- Lets a user's padlock block the paddle handle of a cabinet door. The shackle passes through this part, in front of the paddle.
- Datum: door face, depth 0, positive into the door; sideways from the lug's centre.
- Handle pan: floor from 23 to 25 mm deep. The lug is fixed there and can be welded from behind. The 7.5 mm tail of a latch rivet ends 0.5 mm behind the floor, centred 3 mm from the lug's centre towards the paddle's pin.
- Paddle: front face 2 mm proud of the door. It has a slot 36 mm long and 5 mm wide, centred on the lug. It turns about a pin 25 mm to one side and 12 mm deep, and its far edge swings outward by 34 degrees.
- Shackle: 8 mm thick, pushed outward by the paddle with up to 455 N.
- Indoors, handled daily. 3,000 a year.

The paddle's slot leaves room for a plate on edge, so the lug is laser-cut from 3 mm S235, tumbled, and powder coated with the pan. It is 26 mm wide. A 16 mm tab passes through the pan's floor and is welded behind, where the seam is hidden. The seam must be ground flush with the floor's back, because a raised bead would strike the latch rivet 0.5 mm behind it. Fused 1 mm deep along both 16 mm sides, the flush seam carries the 455 N at 14 MPa.

The 9 mm eye takes the 8 mm shackle. Its inner edge is 1.5 mm in front of the paddle, so the paddle meets the shackle after a short movement. Outside the eye 4.5 mm of metal is left: 455 N over two such sections is 17 MPa.

The lug ends 17 mm proud of the door. On the side away from the pivot its outer edge slopes, because the end of the paddle's slot sweeps inward as it swings and would strike a square corner.

CAD program (CadQuery, mm):

```python
"""Padlock lug."""

import cadquery as cq

PLATE = 2
PAN_DEPTH = 25
PADDLE_R = 8
LUG_W = 26
LUG_T = 3
LUG_TAB = 16
LUG_EYE = 9
LUG_Z = -8

floor = PAN_DEPTH - PLATE

lug = (
    cq.Workplane("XZ")
    .polyline([
        (-LUG_W / 2, floor),
        (-LUG_W / 2, LUG_Z - LUG_EYE),
        (LUG_W / 6, LUG_Z - LUG_EYE),
        (LUG_W / 2, 0),
        (LUG_W / 2, floor),
    ])
    .close()
    .extrude(LUG_T / 2, both=True)
    .edges("|Y")
    .edges("<Z")
    .fillet(PADDLE_R)
)
tab = cq.Workplane("XY", origin=(0, 0, floor)).box(LUG_TAB, LUG_T, 2 * PLATE)
eye = (
    cq.Workplane("XZ")
    .center(-LUG_W / 8, LUG_Z)
    .circle(LUG_EYE / 2)
    .extrude(LUG_T, both=True)
)

result = lug.union(tab).cut(eye)
```
